Behind the head plate of a placement machine, a sheet-metal arm carries the end of a cable chain and two vacuum units. Your part joins the arm to the plate.

Datum: the plate's rear face (y = 0), its middle (x = 0), and the centre of a motor on the same face (z = 0). The motor is 42.3 square and can slide up 1.2 to tighten a belt. The arm is a channel, open downwards, 44 wide inside. The underside of its web is at z = 47, its inside bends have a radius of 2, and its sides come down to z = 23. The plate is 10 thick and can be reached from the front.

The arm's load is about 0.5 kg, 134 behind the plate. A hard stop at 100 m/s² turns that into 50 N sideways. 200 a year.

Sideways load on a long arm asks for width at the plate. The block fills the channel but for 0.2 mm on each side, which makes it 43.6 mm wide, and is milled from aluminium 6061 and anodised.

In height it has to fit between motor and web. It starts at z = 24, which leaves 1.6 mm above the motor at the top of its slide, and ends at z = 45, so that its square edges stay clear of the channel's bends.

Two M5 screws come through the plate at x = ±8. The stop makes 50 x 134 = 6,700 N mm. If the block tips about its side edge, the farther screw, 29.8 mm away, pulls with about 185 N, which is little for an M5.

The block is 32 mm deep, room for two M4 threads in each side, 14 mm apart. The channel drops over it and is screwed from both sides, so it can come off without loosening the block. That is what the play is for: a block of the full 44 mm would have none, and a folded channel that comes out a few tenths narrow would jam on it. The screws draw the channel's sides in by 0.2 mm each.

The model, in CadQuery:

```python
"""Arm block. Here the plate's rear face is at y = 10 and the motor's centre at z = 123."""

import cadquery as cq

METRIC = {2: (0.4, 2.4, 4.4, 3.8, 1.5), 2.5: (0.45, 2.9, 5.2, 4.5, 2), 3: (0.5, 3.4, 6.5, 5.5, 2.5), 4: (0.7, 4.5, 8, 7, 3),
          5: (0.8, 5.5, 10, 8.5, 4), 6: (1, 6.6, 11, 10, 5), 8: (1.25, 9, 14.5, 13, 6), 12: (1.75, 13, 20, 18, 10)}
SHEET, BEND_R = 2, 2
BEND = SHEET + BEND_R  # outside radius of a fold
HEAD_T = 10
PULLEY_TEETH = 20
BELT_PITCH = 2
BELT_TEETH = 140
IDLER_Z, BELT_SPAN = 3, (BELT_TEETH - PULLEY_TEETH) * BELT_PITCH / 2
Z_MOTOR_Z = IDLER_Z + BELT_SPAN
ARM_TOP = 172
ARM_HALF = 24
ARM_SCREWS, ARM_BLOCK_SCREWS = [(19, 155), (33, 155)], [(-8, 157), (8, 157)]


def tapped(plane, origin, points, m, depth):
    """Blind threads, the tap drill going three pitches deeper."""
    pitch = METRIC[m][0]
    face = cq.Workplane(plane, origin=origin).pushPoints(points)
    thread = face.circle(m / 2).extrude(-depth)
    drill = face.circle((m - pitch) / 2).extrude(-(depth + 3 * pitch), combine=False)
    return thread.union(drill)


half = ARM_HALF - SHEET - 0.2  # play on each side, for a channel that is folded a little narrow
side_threads = tapped("YZ", (half, 0, 0), ARM_SCREWS, 4, 7)

piece = (
    cq.Workplane("XY", origin=(0, HEAD_T, Z_MOTOR_Z + 24))
    .box(2 * half, 32, ARM_TOP - BEND - (Z_MOTOR_Z + 24), centered=(True, False, False))
    .cut(tapped("XZ", (0, HEAD_T, 0), ARM_BLOCK_SCREWS, 5, 11))
    .cut(side_threads)
    .cut(side_threads.mirror("YZ"))
)

result = piece
```
